- End cap for a drone's landing skid. It is all that touches the ground.
- Skid: carbon tube, 20 mm outside, lying level with its axis 22 mm above the floor.
- Up to 30 mm of the tube's end may be covered.
- It must stay on in flight and over rough ground, yet pull off by hand effort when worn. No glue on the carbon.
- Standing load about 50 N each; a hard landing brings about 600 N.
- Sun, rain, mud, stones.
- Quantity: 240 a year, the same for all four ends.

Rubber does three jobs here: it grips the tube, softens the landing and protects the carbon's cut end. EPDM stands sun and rain. At 240 a year of a single shape, a simple compression mould is worth having.

The bore is 19.2 mm for a 20 mm tube, so the rubber is stretched by 4 % and holds without glue. It is 30 mm deep, with a flared mouth that starts the foot on the tube.

Outside, the foot is a barrel, 44 mm at its widest, which sets the skid's axis at 22 mm. The widest ring is 28 mm from the mouth, still over the tube, with about 12 mm of rubber beneath it. The mouth end slims to 26 mm and the outer end to 24 mm. Beyond the tube, 16 mm of solid rubber takes knocks from the end.

As the form narrows both ways from one ring, the mould parts there, and its lower half carries the core for the bore.

The model, in FreeCAD:

```python
"""Skid foot, drawn upright: the skid's axis is z, the mouth lies on z = 0 and the outer end is on top."""

import FreeCAD as App
import Part
from FreeCAD import Vector

SKID_D = 20
FOOT_D, FOOT_L, FOOT_BORE_DEPTH, FOOT_NECK_D, FOOT_END_D, FOOT_WIDEST = 44, 46, 30, 26, 24, 28
FOOT_BORE = 19.2  # stretched 4 % over the skid

points = [
    Vector(FOOT_END_D / 2, 0, FOOT_L),
    Vector(0, 0, FOOT_L),
    Vector(0, 0, FOOT_BORE_DEPTH),
    Vector(FOOT_BORE / 2, 0, FOOT_BORE_DEPTH),
    Vector(FOOT_BORE / 2, 0, 1.5),
    Vector(SKID_D / 2 + 0.8, 0, 0),
    Vector(FOOT_NECK_D / 2, 0, 0),
    Vector(FOOT_D / 2 - 2, 0, FOOT_WIDEST - 9),
]
neck = Part.makePolygon(points)
belly = Part.Arc(points[-1], Vector(FOOT_D / 2, 0, FOOT_WIDEST), points[0]).toShape()
profile = Part.Face(Part.Wire(neck.Edges + [belly]))
foot = profile.revolve(Vector(0, 0, 0), Vector(0, 0, 1), 360)

result = foot
Part.show(result)
```
